This part holds the thrust bearings of a worm shaft and sets the worm's distance from its wheel, which must adjust by ±0.3 mm. All positions run along the worm from its point nearest the wheel's axis. Two angular-contact bearings, each 20 × 47 × 14 mm, lie from 41 to 69 mm, and a 7 mm high ring nut M50 × 1 clamps their outer rings. The casting offers a 54 mm bore from 37 to 63 mm, a shoulder at 63 mm, and a 71 mm counterbore beyond it, with four M4 threads on a 62.5 mm circle in the shoulder. At each end of the worm's bore, a dimple in the casting's face marks the middle setting. Screw heads included, nothing may pass 81 mm. Worm thrust reaches 3.2 kN either way, in gear oil. The shaft's other end has its own adjuster, which must be set to the same angle. Yearly need: 400.

Turning an off-centre bore adjusts the worm without loose shims. With the bearing seat 1 mm off the outside's axis, ±20° moves the worm by sin 20° = ±0.34 mm. Four curved slots for M4 screws allow that turn. Two holes take a pin spanner, and seven ticks 5° apart let both ends be set alike.

C45 is turned outside, then bored and threaded in offset jaws. The outside is ground to 53.96 mm for the 54 mm bore. A 3 mm inner shoulder stops the bearings. The sleeve's thinnest wall, at the grinding relief, is 2.2 mm, but the casting surrounds it.

Thrust one way seats the 13 mm flange on the casting. The other way it pulls on the screws: 3.2 kN / 4 = 0.8 kN each, about 92 MPa in an M4.

The model, in CadQuery:

```python
"""Thrust eccentric."""

import math

import cadquery as cq

FIT = 0.04
EDGE = 0.5  # broken edges
LEAD_IN = 1
CLEAR = {3: 3.4, 4: 4.5, 5: 5.5, 6: 6.6, 8: 9, 10: 11, 12: 13, 20: 20.3, 32: 32.3}  # screws and glands
RELIEF_W = 2
RELIEF_DEEP = 0.3
HOUSING_T = 102
HOUSING_MID = HOUSING_T / 2
WHEEL_AT = 52
THROW = WHEEL_AT - HOUSING_MID
LOCK_ANGLES, LOCK_SWING = range(45, 360, 90), 20
TICKS, TICK_L, TICK_W, TICK_DEEP = range(-15, 16, 5), 3, 1, 0.2  # both eccentrics are set to the same tick, which keeps the worm square
THRUST_BEARING = (20, 47, 14)  # 7204
THRUST_AT, THRUST_D, THRUST_SEAT, THRUST_END, THRUST_FLANGE, THRUST_PCD = 41, 54, 63, 76, 70, 62.5
THRUST_NUT_AT = THRUST_AT + 2 * THRUST_BEARING[2]
RING_NUT_D = 50
RING_NUT_BORE = THRUST_BEARING[1] - 6
RING_NUT_RELIEF = RING_NUT_D + 0.4
THRUST_START = THRUST_AT - 3


def relief(d, z, way):
    """Lets the grinding wheel run out on diameter d, beside the shoulder at z."""
    return (
        cq.Workplane("XY", origin=(0, 0, z))
        .circle(d / 2)
        .circle(d / 2 - RELIEF_DEEP)
        .extrude(way * RELIEF_W)
    )


def locking_slots(pcd, z, depth):
    """Four curved slots for M4, by which an eccentric turns, and two holes for its pin spanner."""
    r, w = pcd / 2, CLEAR[4] / 2
    swing = math.radians(LOCK_SWING)
    c, s = math.cos(swing), math.sin(swing)
    slot = (
        cq.Workplane("XY", origin=(0, 0, z))
        .moveTo((r - w) * c, -(r - w) * s)
        .threePointArc((r - w, 0), ((r - w) * c, (r - w) * s))
        .threePointArc((r * c - w * s, r * s + w * c), ((r + w) * c, (r + w) * s))
        .threePointArc((r + w, 0), ((r + w) * c, -(r + w) * s))
        .threePointArc((r * c - w * s, -r * s - w * c), ((r - w) * c, -(r - w) * s))
        .close()
        .extrude(-depth)
    )
    tools = spanner_holes(pcd, z)
    for angle in LOCK_ANGLES:
        tools = tools.union(slot.rotate((0, 0, 0), (0, 0, 1), angle))
    return tools


def setting_scale(rim, z):
    """Ticks at the edge of an eccentric's flange, about its throw."""
    return (
        cq.Workplane("XY", origin=(0, 0, z))
        .polarArray(rim / 2, TICKS[0], TICKS[-1] - TICKS[0], len(TICKS))
        .slot2D(2 * TICK_L, TICK_W)
        .extrude(-TICK_DEEP)
    )


def spanner_holes(pcd, z):
    return (
        cq.Workplane("XY", origin=(0, 0, z))
        .pushPoints([(0, pcd / 2), (0, -pcd / 2)])
        .circle(4 / 2)
        .extrude(-5)
    )


THRUST_RELIEF = (THRUST_D - FIT, THRUST_SEAT, -1)

seat, mouth = THRUST_BEARING[1], THRUST_NUT_AT - RELIEF_W

flange = (
    cq.Workplane("XY", origin=(0, 0, THRUST_SEAT))
    .circle(THRUST_FLANGE / 2)
    .extrude(THRUST_END - THRUST_SEAT)
)

bore = (
    cq.Workplane("XZ", origin=(THROW, 0, 0))
    .polyline([
        (0, THRUST_END),
        (RING_NUT_D / 2, THRUST_END),
        (RING_NUT_D / 2, THRUST_NUT_AT),
        (RING_NUT_RELIEF / 2, THRUST_NUT_AT),
        (RING_NUT_RELIEF / 2, mouth),
        (seat / 2 + EDGE, mouth),
        (seat / 2, mouth - EDGE),
        (seat / 2, THRUST_AT),
        (RING_NUT_BORE / 2, THRUST_AT),
        (RING_NUT_BORE / 2, THRUST_START),
        (0, THRUST_START),
    ])
    .close()
    .revolve(360, (0, 0, 0), (0, 1, 0))
)

sleeve = (
    cq.Workplane("XY", origin=(0, 0, THRUST_START))
    .circle((THRUST_D - FIT) / 2)
    .extrude(THRUST_SEAT - THRUST_START)
    .faces("<Z")
    .edges()
    .chamfer(LEAD_IN)
    .union(flange)
    .cut(bore)
    .cut(relief(*THRUST_RELIEF))
    .cut(locking_slots(THRUST_PCD, THRUST_END, THRUST_END - THRUST_SEAT))
    .cut(setting_scale(THRUST_FLANGE, THRUST_END))
)

result = sleeve
```
